Each end of a camera housing, a stainless tube 130 mm outside and 124 mm inside, needs an end piece that a window frame or a rear cap can be screwed to and sealed against hose jets. Measured from the mating face, the frame or cap brings a pilot 113.9 mm across and 7 mm long with an O-ring, and four M4 screws on a 122 mm circle at 45° that reach 8 mm in; a sun shield on top is held by one M3 screw, 7 mm behind the face, that reaches 4 mm in. Loads are only those of the screws and the shield, the outside should look like one smooth tube, and four housing ends a robot make 480 a year.

The tube's wall is 3 mm, too thin for an M4 thread in its end. A thicker ring at each end gives the screws their metal without making the whole housing heavy.

The ring is turned from thick 304 tube, the same steel as the housing, so it can be welded on and polished flush at 130 mm. A spigot 123.5 mm across and 4 mm long enters the tube and centres the ring for welding.

The bore is 114 mm, which guides the pilot with 0.1 mm of play and gives its O-ring a turned surface. That leaves a wall of 8 mm, with 2 mm of metal on either side of each M4 thread.

The full-width part is 14 mm long. The M4 threads are 10 mm deep for screws that reach 8 mm. The M3 thread for the shield is 5 mm deep and blind, so no water can follow it inside, and it lies 45° from the nearest M4.

The model, in CadQuery:

```python
"""Housing ring. Its mating face is at z = 0, the tube lies toward -z, and +x is the top, where the sun shield sits."""

import cadquery as cq

PITCH = {3: 0.5, 4: 0.7}
CAMERA_D = 130
CAMERA_WALL = 3
CAMERA_BORE = 114
RING_L = 14
CAMERA_BOLT_R = (CAMERA_D + CAMERA_BORE) / 4


def tapped(body, places, size, depth):
    """Blind threads, drilled three pitches deeper."""
    thread = places.circle(size / 2).extrude(-depth)
    drill = places.circle((size - PITCH[size]) / 2).extrude(-(depth + 3 * PITCH[size]))
    return body.cut(thread).cut(drill)


def make_housing_ring():  # welded to each end of the tube and polished flush
    spigot_d = CAMERA_D - 2 * CAMERA_WALL - 0.5
    ring = (
        cq.Workplane("XZ")
        .polyline(
            [
                (CAMERA_BORE / 2, 0),
                (CAMERA_D / 2, 0),
                (CAMERA_D / 2, -RING_L),
                (spigot_d / 2, -RING_L),
                (spigot_d / 2, -RING_L - 4),
                (CAMERA_BORE / 2, -RING_L - 4),
            ]
        )
        .close()
        .revolve(360, (0, 0), (0, 1))
    )
    ring = ring.faces(">Z").edges("%CIRCLE").chamfer(0.5)
    ring = ring.faces("<Z").edges(cq.selectors.RadiusNthSelector(-1)).chamfer(0.5)
    ring = tapped(ring, cq.Workplane("XY").polarArray(CAMERA_BOLT_R, 45, 360, 4), 4, 10)
    ring = tapped(ring, cq.Workplane("YZ", origin=(CAMERA_D / 2, 0, -RING_L / 2)), 3, 5)
    return ring


result = make_housing_ring()
```
